- Job: roof of a small radio-controlled rover that also drives upside down. It covers the battery and electronics and comes off for repairs.
- Positions in mm from its middle, x forward, y left.
- It rests on two front brackets at x 68.5, y ±70; a side bracket at x 0, y −70; and two rear bands at x −70.5, y ±48 to ±69. All are level.
- Two pillars, level with these supports, hold it down: one at (47.5, −60) with an M3 stud 6 long, one at (−47.5, 58.5) with an M3 thread 6 deep.
- A person may lean on its middle with 200 N.
- A battery plug stands 1.9 below its underside at (33, 22).
- 150 g at most; dry, dusty ground.
- Quantity: 5 a year.

A flat sheet is enough, because the supports are level and only two fasteners hold it. It is laser-cut from 2 mm 5052-H32 aluminium, 176 x 140 mm, and weighs about 132 g. The outline covers all the supports. Two 3.4 mm holes fit the stud and the screw.

The hand load sets the thickness. Treated as a strip 140 mm wide over the 139 mm between front and rear supports, the plate sees 200 x 139 / 4 = 6,950 N mm. On a section of 93 mm³ that is about 75 MPa. The strip sags 1.7 mm in the middle and less over the plug. At 1.5 mm thick it would sag 4 mm and press on the plug.

The real plate rests near its corners, so it will sag somewhat more than the strip. Whether it touches the plug has to be tested.

The model, in CadQuery:

```python
"""Top plate."""

import cadquery as cq

REAR, FRONT = -1, 1  # the two ends, as the sign of x
M3_CLEAR = 3.4
PLATE_L, PLATE_W, PLATE_T, PLATE_R = 176, 140, 2, 1
PILLAR_X, PILLAR_Y = 47.5, 60
MOTOR_BRACKET_T = 2.5  # carries an overhung wheel
CLAMP_W = 21
CLAMP_BEND = 1
FACE_Y = {REAR: PLATE_W / 2, FRONT: PLATE_W / 2 - MOTOR_BRACKET_T}
CLAMP_MIDDLE = CLAMP_BEND + CLAMP_W / 2  # from the plate's side edge to the middle of a rear band
PILLAR_AT, COVER_SCREW_AT = (PILLAR_X, -PILLAR_Y), (-PILLAR_X, FACE_Y[REAR] - CLAMP_MIDDLE)  # one pillar stands stud up, the other stud down

plate = (
    cq.Workplane("XY")
    .box(PLATE_L, PLATE_W, PLATE_T, centered=(True, True, False))
    .edges("|Z")
    .fillet(PLATE_R)
    .faces(">Z")
    .workplane(origin=(0, 0, PLATE_T))
    .pushPoints([PILLAR_AT, COVER_SCREW_AT])
    .hole(M3_CLEAR)
)

result = plate
```
